Two clamps hold the cross tube of a quadcopter on its body's deck. Design the lower half of such a clamp, 400 a year. Heights are from the tube's axis.

- Tube: aluminium, 40 mm outside diameter, level.
- Deck: flat sheet, its upper face 22 mm below the axis. It ends 10.5 mm outboard of the clamp's middle.
- Upper half: a cap over the tube that begins 0.5 mm above the axis.
- Two M4 screws pass down through cap, this part and deck, 28 mm ahead of the axis and 28 mm behind it.
- The body hangs on the tube by the two clamps, in a landing with up to 370 N each.
- The tube must not work loose under rotor vibration, in salt air.

The upper half takes the body's pull, and pressure is no problem: 370 N over 40 × 14 mm of tube is 0.66 MPa. What counts is that the clamp grips evenly and stays tight, so I choose metal, which doesn't creep under the screws. The piece is milled from 6061-T6 flat bar and anodised.

It is a block 66 mm long and 14 mm wide with a half-round seat of 40 mm. The width stays inside the deck's edge and leaves 4.75 mm beside each 4.5 mm screw hole. The seat's lowest point has 2 mm of metal below it. The deck is only sheet, so the screws pull the block's ends up round the tube and stretch this thin place: at 2,000 N a screw, by moments about the tube's axis, with 2,000 × 28 / 21 = 2,670 N. Over 2 × 14 mm that is 95 MPa, and 6061-T6 yields at 240 MPa. Bending stays small because the tube fills the seat.

The top stops 0.5 mm below the tube's axis. With the cap's own 0.5 mm this leaves a 1 mm gap, so the screws pull on the tube and the halves never meet first. Seat and holes are all straight cuts.

CAD program (build123d, mm):

```python
"""Spar saddle."""

from build123d import *

BOOM_Z = 243  # the tube's axis above the ground, as DECK_Z is; the part itself is drawn from that axis
CLEAR = {2: 2.2, 2.5: 2.7, 3: 3.4, 4: 4.5}  # clearance holes
DECK_Z = 221
SPAR_D = 40
CLAMP_LONG = 66
CLAMP_WIDE = 14
CLAMP_BOLT = 28
CLAMP_GAP = 1
DOWN = (Align.CENTER, Align.CENTER, Align.MAX)


def hole(d, depth):
    """A flat-bottomed hole down from the current places."""
    Cylinder(d / 2, depth, align=DOWN, mode=Mode.SUBTRACT)


SADDLE_LOW = DECK_Z - BOOM_Z

with BuildPart() as saddle:
    with BuildSketch(Plane.XZ):
        with Locations((0, SADDLE_LOW)):
            Rectangle(CLAMP_LONG, -SADDLE_LOW - CLAMP_GAP / 2, align=(Align.CENTER, Align.MIN))
        Circle(SPAR_D / 2, mode=Mode.SUBTRACT)
    extrude(amount=CLAMP_WIDE / 2, both=True)
    with Locations((-CLAMP_BOLT, 0), (CLAMP_BOLT, 0)):
        hole(CLEAR[4], -SADDLE_LOW)

result = saddle.part
```
